Two upright side plates stand on the deck of a rockbreaker's turret and hold the boom's foot pin between them; 60 are needed a year. Take the slew axis at deck level as datum, with x rearward. The pin's 95.25 mm collar sits at x = 40, 685 mm up.

A cross plate, 345 mm high, meets the inner face from x = −400 to −368. Another meets it from 409 to 428, between 600 and 755 mm up. A lamp boss of 44 mm stands at x = 212, 852 mm up. Hose nuts of a rotary union on the axis must be reached from the side; their centres lie 60 to 182 mm above the deck. The pin loads each plate with up to 170 kN, of which 163 kN acts fore and aft with the boom low, and braking the slew adds 89 kN in that direction. The turret is also hoisted by these plates.

Fore-and-aft load at 685 mm height makes this a deep cantilever on the deck: (163 + 89) × 0.685 = 173 kN m. I use 31.75 mm S355 plate, 860 mm long at the foot, from x = −420 to 440, so it laps both cross plates.

The hose nuts need an opening, 320 × 180 mm with 30 mm corners. I centre it on the plate's length, where bending stress is least. The section through it still has about 3.7 × 10⁶ mm³, so 173 kN m gives some 47 MPa. The 252 kN also bends the two legs beside the opening, each 270 mm wide and 180 mm high: 126 kN × 0.09 m = 11.3 kN m on 0.386 × 10⁶ mm³ adds some 29 MPa. Together that is 76 MPa, against a yield of 345 MPa at this thickness.

The front edge slopes back from 370 mm to the top at 895 mm, where little load runs. The top rear corner is cut off too, but enough plate stays behind the lamp boss. The collar's hole is 95.65 mm, 0.2 mm play a side for welding. A 48 mm hole near the sloping edge takes a shackle for a steadying line, with about 26 mm of steel outside it. But it lies at x = −315, and the turret's centre of mass is near the slew axis, over 300 mm further back: hoisted by this pair of holes alone, the turret would swing steeply nose-up. So the plate has another 48 mm hole to hoist by, above the foot pin at x = 40 and 845 mm up, which leaves 26 mm of steel above it.

The part in FreeCAD (millimetres):

```python
"""Cheek, drawn lying flat: x runs rearward from the slew axis, y is the height over the deck, and z the plate's thickness."""

import FreeCAD as App
import Part
from FreeCAD import Vector

T32 = 31.75
BOSS_GAP = 0.2  # play a side of a boss, which is cold-drawn tube, in its bored hole
LARGE_COLLAR = 95.25
FOOT = (40, 685)
CHEEK_FRONT = -420
CHEEK_REAR = 440
CHEEK_H = 895
CHEEK_WINDOW = (320, 180)
CHEEK_WINDOW_AT = (10, 140)
LIFTING_HOLE = 48
LIFTING_HOLES_AT = ((-315, 470), (40, 845))  # the front one takes a steadying line; the turret is hoisted by the one above the foot pin
FRONT_H = 345
SHELF_H = 755


def outline(*nodes):
    """A plate through corners (x, y) and rounded corners (x, y, r)."""
    points = [Vector(n[0], n[1], 0) for n in nodes]
    plate = Part.Face(Part.makePolygon(points + points[:1])).extrude(Vector(0, 0, T32))
    for node in nodes:
        if len(node) > 2:
            middle = Vector(node[0], node[1], T32 / 2)
            corner = [e for e in plate.Edges if e.CenterOfMass.distanceToPoint(middle) < 0.01]
            plate = plate.makeFillet(node[2], corner)
    return plate


def boss_hole(boss):
    """Radius of the hole that a collar or hub is welded into. It is cut under size and bored; plates that share a boss are slid on it before they are welded."""
    return boss / 2 + BOSS_GAP


part = outline(
    (CHEEK_FRONT, 0),
    (CHEEK_REAR, 0),
    (CHEEK_REAR, SHELF_H - 15, 40),
    (255, CHEEK_H, 50),
    (-160, CHEEK_H, 50),
    (CHEEK_FRONT, FRONT_H + 25, 100),
)

length, height = CHEEK_WINDOW
x, y = CHEEK_WINDOW_AT
window = Part.makeBox(length, height, T32, Vector(x - length / 2, y - height / 2, 0))
window = window.makeFillet(30, [e for e in window.Edges if e.BoundBox.ZLength > T32 / 2])

holes = [Part.makeCylinder(boss_hole(LARGE_COLLAR), T32, Vector(*FOOT, 0))]
for at in LIFTING_HOLES_AT:
    holes.append(Part.makeCylinder(LIFTING_HOLE / 2, T32, Vector(*at, 0)))

result = part.cut([window] + holes)
Part.show(result)
```
